A turbomolecular pump has three aluminium drag stators stacked round a rotor with smooth discs. This ring sets the distance between two neighbouring stators; there are two in a pump, 3,000 a year. Heights are from the top of the lower stator's rim.
- The lower stator is two butted halves, 112.94 mm outside, rim 7.5 mm thick and 109 mm inside. Nothing else holds them together.
- The upper stator's rim, of the same diameters, rests at 3.5 mm. A 104 mm disc, 3 mm thick, spins between them with 0.25 mm on each side.
- Under the lower stator is a round seat, 112.94 mm across and 1.8 mm high, to centre on. The ring above needs such a seat too; its 113 mm skirt reaches 1.5 mm below the upper stator.
- The housing's bore is 117 mm.
- Clamping force: 950 to 1,850 N.
- No gas may pass behind the stators.

Two halves have to become one stator, at an exact distance from the next. I turn the ring from 6061-T6 tube. Being aluminium, it grows with the halves and keeps its play round them.

A skirt with a 113 mm bore drops over both halves with 0.03 mm to spare all round. It is 9 mm deep: 7.5 mm past the rim and 1.5 mm onto the seat below. That seat is 1.8 mm high, so the skirt ends 0.3 mm short of its foot and the clamping force goes through the rims. The skirt's wall is 1.2 mm, which leaves 0.8 mm to the housing.

The upper land stands at 3.5 mm, the disc plus its two gaps. It runs from 109 to 112.94 mm, or 687 mm², so 1,850 N presses it with about 3 N/mm². These flat clamped faces also close the way behind the stators. The 109 mm bore clears the disc by 2.5 mm.

The part in CadQuery (millimetres):

```python
"""Drag spacer. Its skirt holds the spiral halves together, and its lands shut off the way behind them."""

import cadquery as cq

EDGE = 0.3
DISC_T = 3
DRAG_PITCH = 11
DRAG_GAP = 0.25
DRAG_SPACER = DISC_T + 2 * DRAG_GAP
SPIRAL_T = DRAG_PITCH - DRAG_SPACER
DRAG_BORE = 109
DRAG_NEST_D = 113
SKIRT_WALL = 1.2
NEST_L = 1.5
LAND_H = 1.8
NEST_PLAY = 0.06


def land(outside, nest, inside, z):
    """Corners of the raised seat that carries a stator's rim and centres the ring above, going inward."""
    return [(outside, z - LAND_H), (nest - NEST_PLAY, z - LAND_H), (nest - NEST_PLAY, z), (inside, z)]


def skirt(inside, nest, rim):
    """Corners of a ring's underside, over a stator's rim of that thickness, going outward."""
    return [(inside, 0), (nest, 0), (nest, -rim - NEST_L), (nest + 2 * SKIRT_WALL, -rim - NEST_L)]


height = DRAG_SPACER
inside = DRAG_BORE
nest = DRAG_NEST_D
rim = SPIRAL_T

corners = skirt(inside, nest, rim) + land(nest + 2 * SKIRT_WALL, nest, inside, height)

ring = (
    cq.Workplane("XZ")
    .polyline([(d / 2, z) for d, z in corners])
    .close()
    .revolve(360, (0, 0, 0), (0, 1, 0))
)

# both edges of the skirt's foot, then the outer edge of the shoulder round the land's foot
ring = ring.faces("<Z").edges().chamfer(EDGE)
ring = ring.edges(cq.selectors.RadiusNthSelector(-1)).edges(">Z").chamfer(EDGE)

result = ring
```
